Nitrogen enters a cabinet through this part, which leads from a push-in elbow outside the wall to a solenoid valve inside. Distances are from the valve's port face, outwards.

- The valve's port is G1/8 and seals on its face with a copper ring, 10 x 13.5 x 1.
- A sheet-metal housing wall, with a 13 mm hole, stands from 6.5 to 7.5.
- The cabinet's acrylic wall, with a 12 mm hole, stands from 10.5 to 16.5. At the wall's inner face the hole has a 60 degree lead-in, 13.2 mm wide, for a seal that enters from inside. The joint there must keep in the chamber's gas and centre the valve's housing.
- A cover plate with a 13 mm hole ends at 17.5.
- The elbow has an M6 x 1 male thread, 5 long, and a hexagon 10 across flats that must stay clear of the plate.
- Dry nitrogen, 1 bar in use and 7 bar in a fault.
- Yearly quantity: 300.

Everything lies on one axis, so this is a turned part, from 14 mm hexagon brass bar. The bar's own flats stay as a 5 mm spanner hexagon. Its end face presses on the copper ring, and it stops 0.5 mm short of the housing sheet.

Below it is a G1/8 thread, 7 mm long with its relief of 8.4 mm diameter, so that the hexagon can pull down fully. Above it an 11.8 mm shank fills the 12 mm hole and centres the housing. A groove of 9.6 mm diameter, in the middle of the acrylic, takes a 9.5 x 1.5 O-ring and squeezes it by 0.3 mm, or 20%.

The shank ends 5 mm beyond the cover plate, which keeps the elbow's hexagon clear. The M6 thread is 7 deep and stops 1 mm short of the groove, where only the 3 mm gas bore passes and 3.3 mm of wall remains.

The part in CadQuery (millimetres):

```python
"""Inlet stem. z runs outwards from the hexagon's sealing face, 1 mm (the copper ring) out from the valve's port face."""

import math

import cadquery as cq

WALL = 6
SHEET = 1
PLATE_T = 1
POST_L = 10
PAD_FITTED = POST_L - SHEET - WALL
VALVE_L = 26
VALVE_IN = 20.5
PIPE_D = 9.73
PIPE_L = 7
PIPE_LEAD = 0.7
NECK_D = 8.4
NECK_L = 1.6
RING_T = 1
HEX_AF, STEM_HEX, STEM_D, STEM_OUT, STEM_LEAD, STEM_BORE, ELBOW_THREAD, STEM_TAP = 14, 5, 11.8, 5, 0.5, 3, 6, 7
STEM_L = VALVE_IN - VALVE_L / 2 - RING_T + PAD_FITTED + WALL + PLATE_T + STEM_OUT
GROOVE_D, GROOVE_W, GROOVE_Z = 9.6, 2, STEM_L - STEM_OUT - PLATE_T - WALL / 2  # for an O-ring 9.5 x 1.5


def rod(d, start, end):
    """A cylinder along z."""
    return cq.Workplane("XY", origin=(0, 0, start)).circle(d / 2).extrude(end - start)


def port_end(hexagon):
    """A hexagon on z = 0, which is its sealing face, with a relieved G1/8 thread below."""
    return (
        cq.Workplane("XY")
        .polygon(6, HEX_AF / math.cos(math.pi / 6))
        .extrude(hexagon)
        .union(rod(NECK_D, -NECK_L, 0))
        .union(rod(PIPE_D, -PIPE_L, -NECK_L))
        .faces("<Z")
        .edges()
        .chamfer(PIPE_LEAD)
    )


groove = (
    cq.Workplane("XY", origin=(0, 0, GROOVE_Z))
    .circle(STEM_D / 2)
    .circle(GROOVE_D / 2)
    .extrude(GROOVE_W / 2, both=True)
)

result = (
    port_end(STEM_HEX)
    .union(rod(STEM_D, STEM_HEX, STEM_L))
    .faces(">Z")
    .edges()
    .chamfer(STEM_LEAD)
    .cut(groove)
    .faces(">Z")
    .workplane(origin=(0, 0, STEM_L))
    .cboreHole(STEM_BORE, ELBOW_THREAD, STEM_TAP)
)
```
